Datum: the bench under the cabinet's front left corner; x right, y back, z up.
- Job: the bottom of a benchtop oven's cabinet, 680 mm wide and 470 mm deep.
- Four rubber feet, 28 mm high with M8 studs, at x = 95 and 628, y = 55 and 365. Two cross channels stand above them inside.
- The cabinet's upper shell, 1 mm steel, ends at z = 70 on both sides and meets the base there.
- A flat rear cover with 22 mm corner radii closes the back. Two ST3.5 screws hold it here, at x = 230 and 550, z = 36.
- A 15 × 30 mm air tube passes at x = 157, y = 281 and shifts up to 2 mm as the oven heats.
- Three M4 earth studs at x = 36, y = 110, 330 and 385.
- Load: 97 kg in all, about 240 N a foot.
- Indoor air, occasional wet wiping; 1,000 a year.

The weight goes from channel to foot straight through the sheet, so the base need not be stiff itself. I make it from 1 mm DC01, laser-cut and folded, and powder-coat it after welding.

It is a shallow tray. The corners are rolled to 22 mm outside to follow the rear cover. The sides rise to z = 70, 20 mm above the end of the curve, so the seam with the shell runs along flat metal.

At the back a 15 mm lip turns up to give the cover's screws something to bite, with 2.7 mm pilots for ST3.5. It stops 10 mm short of each corner curve, and small reliefs at its ends keep the fold from tearing the sheet.

The air tube gets a 19 × 34 mm opening, 2 mm clear on every side. The foot holes are 9 mm for M8, and the stud holes are 4 mm.

The part in OpenSCAD (millimetres):

```openscad
// Base.

$fn = 96;

T = 1;
STRAP = 1.5;
PILOT = 2.7;
M8_CLEAR = 9;
WIDTH = 680;
DEPTH = 470;
BOTTOM = 28;
CORNER = 22;
SEAM_LOW = 70;
LIP = 15;
LIP_END = CORNER + 10;
FOOT_X = [95, 628];
FOOT_Y = [55, 365];
GROWTH = 4;
INLET_X = 157;
INLET_Y = 281;
INLET_W = 15;
INLET_H = 30;
WIRE_X = 36;
EARTH_Y = [330, 385, 110];
STUD = 4;
SCREW_X = about(390, 320);
SCREW_Z = BOTTOM + 8;
eps = 0.01;

function about(middle, pitch, count = 2) =
    [for (k = [0 : count - 1]) middle + pitch * (k - (count - 1) / 2)];

// Unit normal on the left of the line from a to b.
function left(a, b) = let (d = b - a) [-d.y, d.x] / norm(d);

// One face of a folded sheet, inset from the line by t; r is the bend radius on the line itself.
function face(line, r, t) =
    let (last = len(line) - 1, steps = $fn / 4)
    concat(
        [line[0] + t * left(line[0], line[1])],
        [for (k = [1 : last - 1])
            let (n = left(line[k - 1], line[k]),
                 m = left(line[k], line[k + 1]),
                 centre = line[k] + r * (n + m))
            for (i = [0 : steps])
                let (a = 90 * i / steps)
                centre - (r - t) * (n * cos(a) + m * sin(a))],
        [line[last] + t * left(line[last - 1], line[last])]
    );

// Sheet folded square along the points, its metal on their left; the inside radius is one thickness unless given.
module fold(points, t, length, radius = undef) {
    r = (is_undef(radius) ? t : radius) + t;
    outside = face(points, r, 0);
    inside = face(points, r, t);
    linear_extrude(length)
        polygon(concat(outside, [for (i = [len(inside) - 1 : -1 : 0]) inside[i]]));
}

// A lip for the rear cover; rear_relief cuts the reliefs at its ends. In both, x runs rearward along the skin, y inward.
module rear_lip(length) {
    fold([[-4 * T, 0], [0, 0], [0, LIP]], T, length);
}

module rear_relief(length) {
    translate([-3 * T, -eps, -STRAP])
        cube([3 * T + eps, T + 2 * eps, length + 2 * STRAP]);
}

module at_rear() {
    translate([LIP_END, DEPTH, BOTTOM]) rotate([90, 0, 90]) children();
}

module inlet_hole(play) {
    translate([INLET_X - (INLET_W + play) / 2, INLET_Y - (INLET_H + play) / 2, BOTTOM - eps])
        cube([INLET_W + play, INLET_H + play, T + 2 * eps]);
}

module floor_holes(xs, ys, d) {
    for (x = xs, y = ys)
        translate([x, y, BOTTOM - eps]) cylinder(d = d, h = T + 2 * eps);
}

module base() {
    lip_length = WIDTH - 2 * LIP_END;
    difference() {
        union() {
            difference() {
                translate([0, DEPTH, 0]) rotate([90, 0, 0])
                    fold([[0, SEAM_LOW], [0, BOTTOM], [WIDTH, BOTTOM], [WIDTH, SEAM_LOW]],
                         T, DEPTH, CORNER - T);
                at_rear() rear_relief(lip_length);
            }
            at_rear() rear_lip(lip_length);
        }
        inlet_hole(GROWTH);
        floor_holes(FOOT_X, FOOT_Y, M8_CLEAR);
        floor_holes([WIRE_X], EARTH_Y, STUD);
        for (x = SCREW_X)
            translate([x, DEPTH + eps, SCREW_Z]) rotate([90, 0, 0])
                cylinder(d = PILOT, h = T + 2 * eps);
    }
}

base();
```
